Each of our three-phase transformers has two outer core limbs, so we need 600 a year.

The limb stands upright inside a round winding tube with a bore of 198 mm. It joins a yoke at each end; the yokes' centre lines lie 360 mm above and below the limb's middle. The yokes will copy your section. Their joints run at 45 degrees, and successive joints are shifted 5 mm up and down so that they overlap.

A strip 40 mm wide and 6 mm thick in all lies flat on the front and on the back of the limb, inside the same tube. The limb carries an alternating flux of 41 mWb peak at 50 Hz, and should stay at or below 1.75 T. Losses matter, as the transformer is cooled by air alone.

41 mWb at 1.75 T asks for at least 235 cm² of steel inside a round bore. A square section in a 190 mm circle would give only 180 cm², so I build the limb in five steps. The sheets are 180, 160, 135, 100 and 60 mm wide, and the packets end 30, 51, 66, 81 and 90 mm from the middle. That is 256 cm² gross, about 246 net, and 1.67 T.

The corners reach 95.2 mm from the centre, which leaves 3.8 mm to the tube. The last packet is 60 mm wide, so the 40 mm strips lie flat on it, and their outer corners still clear the bore.

The material is grain-oriented steel 0.3 mm thick, for low loss along the limb. Strips are sheared with both ends at 45 degrees, so that the flux turns the corner with little travel across the grain. The widest sheets are 900 mm long outside and 540 mm inside. Shifting them by 5 mm each way makes the overlap, but only between neighbours that are shifted opposite ways. If whole packets 9 to 30 mm thick were shifted together, the joints within a packet would lie in line and the flux would have to cross their gaps, which costs magnetising current and loss. So the shift alternates every two sheets, or 0.6 mm, through the whole limb. The yokes' sheets meet these end to end, so I ask the yokes' designer to alternate at the same 0.6 mm steps, counted from the middle.

CAD program (OpenSCAD, mm):

```openscad
// Outer limb.

$fn = 96;

CORE_STEPS = [[180, 30], [160, 51], [135, 66], [100, 81], [60, 90]];  // width of the sheets, and how far their packet reaches from the middle
WINDOW_H = 540;
SHEET_SHIFT = 5;
PAIR_T = 0.6;  // two sheets, which are shifted together; every packet is a whole number of pairs
YOKE_H = CORE_STEPS[0][0];
YOKE_Z = (WINDOW_H + YOKE_H) / 2;  // from the middle of the core

module outline(h, s) {
    polygon([
        [h, s - YOKE_Z - h],
        [h, s + YOKE_Z + h],
        [-h, s + YOKE_Z - h],
        [-h, s + h - YOKE_Z]
    ]);
}

// Pairs of sheets are shifted up and down by turns. They are drawn 1 thick and then scaled, so that they meet exactly.
module stack() {
    scale([1, PAIR_T, 1])
        for (k = [0 : len(CORE_STEPS) - 1]) {
            width = CORE_STEPS[k][0];
            reach = round(CORE_STEPS[k][1] / PAIR_T);  // in pairs
            inner = k > 0 ? round(CORE_STEPS[k - 1][1] / PAIR_T) : 0;
            for (pair = [inner : reach - 1], side = [1, -1])
                rotate([90, 0, 0])
                    translate([0, 0, side > 0 ? pair : -pair - 1])
                        linear_extrude(height = 1)
                            outline(width / 2, side * (pair % 2 == 0 ? 1 : -1) * SHEET_SHIFT);
        }
}

stack();
```
